Each robot has two of these side covers, so 200,000 a year. Distances run outward from the robot's middle, up from its base and sideways from the cover's centreline. The cover meets a centre body 45 mm deep and 100 mm high at 21.75 mm; an inner plate lies at 23.2. A slide 23.4 mm wide, between 23.9 and 33.1, moves 25 mm down from a stop at height 77.2. Its knob, 5.8 × 10.4 mm, starts at height 59.1 and stands out to 38.7. A steel channel 24.8 mm wide guides it, and each flange takes 10 N from a pawl. At 28 mm a hook rises into a track runner, which needs open room 20 mm wide above height 79. Release buttons 14.6 mm high lie at both edges, at 53.5. A curtain's hook, of wire up to 3 mm, pulls outward with 10 N at either upper corner. Stay within 45 mm.

A visible cover with loops that are pulled daily calls for tough, moulded PC-ABS, 1.8 mm thick.

The runner gets a pocket 22 mm wide at its back, open at the top and flared. Its sides widen outward by 2 degrees, and flats under its floor stop the slide. The knob runs in a slot of 37 × 6.2 mm: 35.4 mm for its height and travel, and 0.2 mm a side.

Two loops stand at height 86.6, 9.2 mm across, 6.6 mm wide inside and 1.9 mm thick. About 3.5 mm is free between loop and cover for the hook. At 10 N they bend with 10 × 3.95 / π / 0.535 = about 24 MPa. One slide of the tool, drawn upward, forms them.

Inside, ribs stand 0.2 to 0.4 mm outside the channel's flanges, so the pawl can't spread them far. Four bosses take the inner plate's screws. Notches at both edges let the release buttons in.

The model, in CadQuery:

```python
"""Outer shell."""

from math import asin, atan2, cos, degrees, radians, sin, sqrt, tan
import cadquery as cq

MID = 53.5  # height of the body's middle
SEAM = 21.6  # the centre body's side
SEAM_GAP = 0.15
WALL = 1.8
DRAFT = 0.6
RIM = SEAM + SEAM_GAP  # the module's inner face
FACE = 35.2  # its outer face
MODULE_ROWS = [
    (RIM, 22.6, 49.9, 49.9, 0.79, 0.52),
    (25.0, 22.3, 49.4, 49.5, 0.76, 0.52),
    (28.0, 21.8, 48.4, 48.8, 0.72, 0.52),
    (30.7, 20.9, 46.8, 47.7, 0.68, 0.51),
    (32.8, 19.6, 44.4, 46.2, 0.65, 0.50),
    (34.2, 18.0, 41.4, 44.3, 0.62, 0.49),
    (34.95, 16.1, 38.0, 42.1, 0.60, 0.48),
    (FACE, 14.0, 34.3, 39.7, 0.58, 0.47),
]
BOSS_D = 4.2
PILOT_D = 1.6
RIB = 1.1
PLATE = 23.2  # the inner shell's face toward the hook
FACE_IN = FACE - WALL
POCKET_HALF, POCKET_Z, POCKET_CORNER, FLARE_Z, FLARE_R, POCKET_DRAFT = 11, 79, 2, 85.5, 22.4, 2
POCKET_BEVEL = 0.5
POCKET_WALL = 1.6
RECESS_ZS, RECESS_SPAN, RECESS_DEPTH, SLIT = (91.2, 96.8), (25, 27), 0.7, 0.8
EAR_X, EAR_Y, EAR_Z, EAR_THICK, EAR_D, EAR_HOLE_D = 16.1, 34.1, 86.6, 1.9, 9.2, 6.6
SLOT_WIDTH, SLOT_SPAN = 6.2, (28, 65)
NOTCH_Y, NOTCH_HEIGHT, NOTCH_CORNER = 27.7, 15, 1.6  # for the release buttons
MODULE_SCREWS = [(x * side, z) for x, z in ((16.2, 73), (6.5, 13.8)) for side in (1, -1)]
MODULE_BOSS = 24.9
TRAVEL = 25
CARRIAGE_HALF = 11.7
CARRIAGE_BACK = 23.9
SHOULDER_TOP = 77.2
PAWL_SHEET = 0.6
PAWL_Z = 56.6
PAWL_TIP = (27.5, 29.7)
RACK_HALF = 12.4
RAMP_ANGLE = 30
TOOTH_ROOT = PAWL_TIP[1] + (PAWL_SHEET + 0.02) * tan(radians(RAMP_ANGLE))
RAIL_Y = (23.25, 24.85)
RAIL_Z = (5.6, 8.9)
LATCH_SEAT = (13.1, 14.2)
SIDES = (1, -1)


def across(x):
    """The plane at x, facing the back; a sketch on it has y and z."""
    return cq.Workplane("YZ", origin=(x, 0, 0))


def out(y):
    """The plane y out from the middle, facing away from it; a sketch on it has x and z."""
    return cq.Workplane("XZ", origin=(0, -y, 0))


def into(y):
    """The plane y out from the middle, facing it; a sketch on it has -x and z."""
    return cq.Workplane(cq.Plane((0, -y, 0), (-1, 0, 0), (0, 1, 0)))


def span(sketch, us, vs):
    """A rectangle between two pairs of coordinates, added to the sketch."""
    return sketch.moveTo(sum(us) / 2, sum(vs) / 2).rect(abs(us[1] - us[0]), abs(vs[1] - vs[0]))


def about(middle, size):
    return middle - size / 2, middle + size / 2


def hand(side, values):
    return [side * v for v in values]


def pilot_holes(sketch, points, depth):
    """For thread-forming screws, with draft and a lead-in."""
    holes = sketch.pushPoints(points).circle((PILOT_D + 0.1) / 2).extrude(depth, taper=DRAFT)
    lead_in = degrees(atan2(1.1 - PILOT_D / 2, 0.5))
    return holes.union(sketch.pushPoints(points).circle(1.1).extrude(0.5, combine=False, taper=lead_in))


def half_outline(depth, up, down, front, top):
    """Control points of the skin's outline from its crown round to its foot, as x and z."""
    upper = [(0, up), (top * depth, up), (depth, up), (depth, front * up)]
    lower = [(0, down), (top * depth, down), (depth, down), (depth, front * down)]
    return [(x, MID + z) for x, z in upper] + [(x, MID - z) for x, z in reversed(lower)]


def module_section(y, *sizes):
    half = half_outline(*sizes)
    points = [cq.Vector(x, -y, z) for x, z in half[:-1] + [(-x, z) for x, z in half[-2::-1]]]
    # four quartic arcs that meet midway between control points
    ends = [points[0]] + [(points[k] + points[k + 1]) * 0.5 for k in (3, 6, 9)] + [points[-1]]
    arcs = [cq.Edge.makeBezier([ends[k]] + points[3 * k + 1 : 3 * k + 4] + [ends[k + 1]]) for k in range(4)]
    return cq.Wire.assembleEdges(arcs)


def module_body(inset=0.0):
    """The side module as one solid; with an inset, the room in it, which reaches 1 past the rim."""
    sections = []
    for k, (y, depth, up, down, front, top) in enumerate(MODULE_ROWS):
        turned = radians(90 * k / (len(MODULE_ROWS) - 1))
        sideways = inset * cos(turned)
        y -= inset * sin(turned) + (1 if inset and not k else 0)
        sections.append(module_section(y, depth - sideways, up - sideways, down - sideways, front, top))
    return cq.Workplane(obj=cq.Solid.makeLoft(sections))


def pocket_outline(y, grow=0.0):
    """The hook's pocket, seen along the track: a U whose arms flare."""
    half, floor, radius, rise = POCKET_HALF + grow, POCKET_Z - grow, FLARE_R - grow, 18
    flat, corner = POCKET_HALF - POCKET_CORNER, POCKET_CORNER + grow
    wall_z = POCKET_Z + POCKET_CORNER
    bend_x, bend_z = flat + corner * sqrt(0.5), wall_z - corner * sqrt(0.5)
    turn = asin(rise / radius)
    flare_mid_x, flare_mid_z = half + radius * (1 - cos(turn / 2)), FLARE_Z + radius * sin(turn / 2)
    end_x, end_z = half + radius - sqrt(radius**2 - rise**2), FLARE_Z + rise
    return (
        out(y)
        .moveTo(flat, floor)
        .threePointArc((bend_x, bend_z), (half, wall_z))
        .lineTo(half, FLARE_Z)
        .threePointArc((flare_mid_x, flare_mid_z), (end_x, end_z))
        .lineTo(end_x, end_z + 5)
        .lineTo(-end_x, end_z + 5)
        .lineTo(-end_x, end_z)
        .threePointArc((-flare_mid_x, flare_mid_z), (-half, FLARE_Z))
        .lineTo(-half, wall_z)
        .threePointArc((-bend_x, bend_z), (-flat, floor))
        .close()
        .val()
    )


def pocket(grow=0.0, start=RIM - 2):
    """The pocket, which widens toward the outer face."""
    outlines = [pocket_outline(y, grow + (y - PLATE) * tan(radians(POCKET_DRAFT))) for y in (start, FACE + 2)]
    return cq.Workplane(obj=cq.Solid.makeLoft(outlines))


def flare_x(z):
    return POCKET_HALF + FLARE_R - sqrt(FLARE_R**2 - (z - FLARE_Z) ** 2)


def release_notch(side):
    points = [(-RIM + 1, MID + way * (NOTCH_HEIGHT / 2 + 0.08)) for way in SIDES]
    points += [(-NOTCH_Y, MID - way * NOTCH_HEIGHT / 2) for way in SIDES]
    notch = across(side * 18.5).polyline(points).close().extrude(side * 12)
    return notch.edges("|X").edges("<Y").fillet(NOTCH_CORNER)


def pocket_slits():
    """A slit between each pocket wall and the inner shell."""
    slits = out(PLATE - 0.5)
    low, high = RECESS_ZS
    for side in SIDES:
        slits = slits.polyline([(side * (flare_x(z) + grow), z) for z, grow in ((low, -0.3), (low, 2.6), (high, 2.6), (high, -0.3))]).close()
    return slits.extrude(SLIT + 0.5)


def pocket_recesses():  # they run out at the top, for the mould's slide
    """A recess in each pocket wall."""
    recesses = out(RECESS_SPAN[0])
    low, high = RECESS_ZS
    deep = flare_x(high) + 0.1
    for side in SIDES:
        recesses = recesses.polyline(
            [(side * x, z) for x, z in ((10, low), (flare_x(low) + RECESS_DEPTH, low), (deep, high - 1.6), (deep + 0.05, high + 1), (10, high + 1))]
        ).close()
    return recesses.extrude(RECESS_SPAN[1] - RECESS_SPAN[0])


def under_ears():
    """The plane of the ears' undersides, which rises outward by the draft."""
    return cq.Plane((0, -EAR_Y, EAR_Z), (1, 0, 0), (0, sin(radians(DRAFT)), cos(radians(DRAFT))))


# flats that end the carriage's way up
flats = span(into(FACE), about(0, 2 * CARRIAGE_HALF), (SHOULDER_TOP - 0.1, POCKET_Z + 1)).extrude(FACE - CARRIAGE_BACK, taper=DRAFT)
pocket_walls = (
    pocket(POCKET_WALL, PLATE)
    .union(flats)
    .cut(span(out(RIM), about(0, 2 * POCKET_HALF - 2), (MID, 115)).extrude(20, taper=DRAFT))
    .cut(pocket_slits())
)

# the lofted skins stay unmerged until the last cut, when the pocket has opened them
room = module_body(WALL).cut(pocket_walls, clean=False)
# screw bosses
bosses = into(FACE).pushPoints(MODULE_SCREWS).circle(BOSS_D / 2 + 0.05).extrude(FACE - MODULE_BOSS, taper=DRAFT)
room = room.cut(bosses, clean=False)
# ribs that back the rack's teeth, and ribs that roof the release buttons' rails
for side in SIDES:
    rack_rib = span(into(FACE), hand(side, (RACK_HALF + 0.05, RACK_HALF + 1.55)), (PAWL_Z - TRAVEL - 2, PAWL_Z + 2))
    room = room.cut(rack_rib.extrude(FACE - TOOTH_ROOT - 0.5, taper=4), clean=False)
    for way in SIDES:
        rail_rib = span(into(FACE), hand(side, (LATCH_SEAT[0], 24)), about(MID + way * (RAIL_Z[1] - 0.7), RIB + 0.1))
        room = room.cut(rail_rib.extrude(FACE - RAIL_Y[1] - 0.1, taper=DRAFT), clean=False)

shell = module_body()
# a bevel round the pocket's mouth
mouth = (FACE - PLATE) * tan(radians(POCKET_DRAFT))
bevel = cq.Solid.makeLoft([pocket_outline(FACE - POCKET_BEVEL - 0.2, mouth - 0.2), pocket_outline(FACE + 0.2, mouth + POCKET_BEVEL + 0.2)])
shell = shell.cut(cq.Workplane(obj=bevel), clean=False)
# ears
ear = cq.Workplane(under_ears()).circle(EAR_D / 2).circle(EAR_HOLE_D / 2).extrude(EAR_THICK).faces(">Z").edges().fillet(0.3)
for side in SIDES:
    shell = shell.union(ear.translate((side * EAR_X, 0, 0)), clean=False)
shell = shell.cut(pocket(), clean=False).cut(room, clean=False).cut(pocket_recesses(), clean=False)
for side in SIDES:
    shell = shell.cut(release_notch(side), clean=False)
# the knob's slot, with an eased rim
slot = cq.Solid.makeLoft(
    [
        out(y).center(0, sum(SLOT_SPAN) / 2).slot2D(SLOT_SPAN[1] - SLOT_SPAN[0] + grow, SLOT_WIDTH + grow, 90).val()
        for y, grow in ((FACE_IN - 0.5, 0), (FACE - 0.4, 0), (FACE + 0.2, 1))
    ],
    True,
)
shell = shell.cut(cq.Workplane(obj=slot), clean=False)
shell = shell.cut(pilot_holes(out(MODULE_BOSS), MODULE_SCREWS, 7.8))

result = shell
```
